The top of a research robot carries the hirer's equipment, 40 kg on four feet, and the robot's own controls. One each, 300 a year, indoors.

From the robot's middle, x across and y to the rear:
- side rails cover x ±225 to ±265 and y −257 to 275, with slots at ±235 and ±255; the outer slots must stay open for the hirer;
- stringers, 20 wide, lie at x ±80; a rear member has its slot at y 265;
- fixing is by M4 slot nuts;
- stop buttons (22 mm panel type) at (±151, 232); power button (19 mm) at (160, 122); charge socket (12 mm) at (−160, 122);
- display, 25 × 12 mm visible, at (143, 174), on four M2 screws 48 × 19 mm apart;
- camera, one 1/4-20 screw at (0, −205.5); lidar, M3 at (±14, −156) and (0, −122), with leads going below through a snap bush for a 20 mm hole;
- plugs underneath, around (−24, 111) and, for the display, at (−61, −4), must be reached by hand.

The frame already gives a flat bed, so a flat 5052 sheet, laser-cut, is enough. Between stringer and rail the sheet spans 135 mm. One foot of 98 N in mid-span gives 98 × 135 / 4 = 3.3 N m; over a strip as wide as the span, 2 mm sheet sees about 37 MPa.

I make it 490 mm wide, so its edges stop at x ±245, between each rail's two slots. It is 530 mm long. Nine M4 screws hold it, six in the inner rail slots and three in the rear member.

A 110 mm square opening centred at y 63 lies between the stringers and lets a hand reach the plugs; the display's is 6 mm and 12 mm outside its corner, which fingers still reach from within. A 20 mm hole at y −171 takes the sensor leads. There are also two 12 mm aerial holes, a second window and spare holes. The rim and the rectangular openings are broken by 0.3 mm on both faces, since people handle them; round holes are broken on top only. The snap bush keeps the sensor leads off the lower edge of their hole.

CAD program (build123d, mm):

```python
"""Deck."""

from build123d import *

WHEELBASE = 615
AXLE_Y = WHEELBASE / 2
SIDES = (1, -1)
EDGE_BREAK = 0.3
CLEARANCE = {2: 2.4, 2.5: 2.9, 3: 3.4, 4: 4.5, 5: 5.5, 6: 6.6}
CELL = 20
BEAM_W = 3 * CELL
SWING_GAP = 2.5
FRAME_REAR = AXLE_Y - BEAM_W / 2 - SWING_GAP
DECK_W, DECK_L, DECK_T, DECK_R = 490, 530, 2, 3
OPENING, OPENING_Y = 110, 63
DECK_SIDE_SCREWS = [(side * (DECK_W - CELL) / 2, y) for side in SIDES for y in (-245, 30, FRAME_REAR - CELL / 2)]
DECK_REAR_SCREWS = [(x, FRAME_REAR - CELL / 2) for x in (-100, 0, 100)]
STOP_X, STOP_Y, STOP_HOLE = 151, 232, 22.3  # IEC 60947-5-1 panel hole
AERIAL_X, AERIAL_HOLE = 194, 12
SWITCH_X, SWITCH_Y, SWITCH_HOLE, CHARGE_HOLE = 160, 122, 19.2, 12.2
WINDOW_X, WINDOW_Y, WINDOW_L, WINDOW_W = 143, 174, 25, 12
DISPLAY_HOLES = (48, 19)
SPARE_HOLES = {6: [(-127, 77), (127, 77)], 5.5: [(-188, -177), (188, -177)],
               3.4: [(116, -33), (192, -33), (116, -81), (192, -81), (155, -22), (155, -89), (122, -56), (-157, -23), (-2, -73), (31, -52), (33, -103), (45, -120), (-86, 50), (78, 126), (-6, 190), (6, 190), (-189, 260), (189, 260)]}
CABLE_Y = -171
CABLE_HOLE = 20
CAMERA_Y = -229
FOOT_L = 28
FOOT_BACK = 2
TRIPOD_HOLE = 6.8
FOOT_BOSS_D = 13
FOOT_BOSS_Y = FOOT_BACK + FOOT_L - FOOT_BOSS_D / 2
LIDAR_Y = -148
LIDAR_SCREWS = [(-14, -8), (14, -8), (0, 26)]


def deck_holes():
    """Round holes of the deck by diameter."""
    holes = {STOP_HOLE: [(side * STOP_X, STOP_Y) for side in SIDES], AERIAL_HOLE: [(side * AERIAL_X, STOP_Y) for side in SIDES],
             SWITCH_HOLE: [(SWITCH_X, SWITCH_Y)], CHARGE_HOLE: [(-SWITCH_X, SWITCH_Y)], CABLE_HOLE: [(0, CABLE_Y)],
             CLEARANCE[4]: DECK_SIDE_SCREWS + DECK_REAR_SCREWS, TRIPOD_HOLE: [(0, CAMERA_Y + FOOT_BOSS_Y)], CLEARANCE[3]: [(x, LIDAR_Y + y) for x, y in LIDAR_SCREWS],
             CLEARANCE[2]: [(side * WINDOW_X + x * DISPLAY_HOLES[0] / 2, WINDOW_Y + y * DISPLAY_HOLES[1] / 2) for side in SIDES for x in SIDES for y in SIDES]}
    return {d: holes.get(d, []) + SPARE_HOLES.get(d, []) for d in sorted({*holes, *SPARE_HOLES})}


def panel(outline, thickness):
    """A sheet whose rim and openings have their edges broken on both faces."""
    with BuildPart() as sheet:
        extrude(outline, amount=thickness)
        chamfer([edge for face in sheet.faces().filter_by(Plane.XY) for edge in face.edges() if not edge.is_closed], EDGE_BREAK)
    return sheet.part


def deck_outline():
    with BuildSketch(mode=Mode.PRIVATE) as outline:
        with Locations((0, FRAME_REAR - DECK_L / 2)):
            RectangleRounded(DECK_W, DECK_L, DECK_R)
        with Locations((0, OPENING_Y)):
            RectangleRounded(OPENING, OPENING, DECK_T, mode=Mode.SUBTRACT)
        with Locations(*[(side * WINDOW_X, WINDOW_Y) for side in SIDES]):
            RectangleRounded(WINDOW_L, WINDOW_W, DECK_T / 2, mode=Mode.SUBTRACT)
        for d, spots in deck_holes().items():
            with Locations(*spots):
                Circle(d / 2, mode=Mode.SUBTRACT)
    return outline.sketch


with BuildPart() as deck:
    add(panel(deck_outline(), DECK_T))
    chamfer([edge for edge in deck.faces().sort_by(Axis.Z)[-1].edges() if edge.is_closed], EDGE_BREAK)

result = deck.part
```
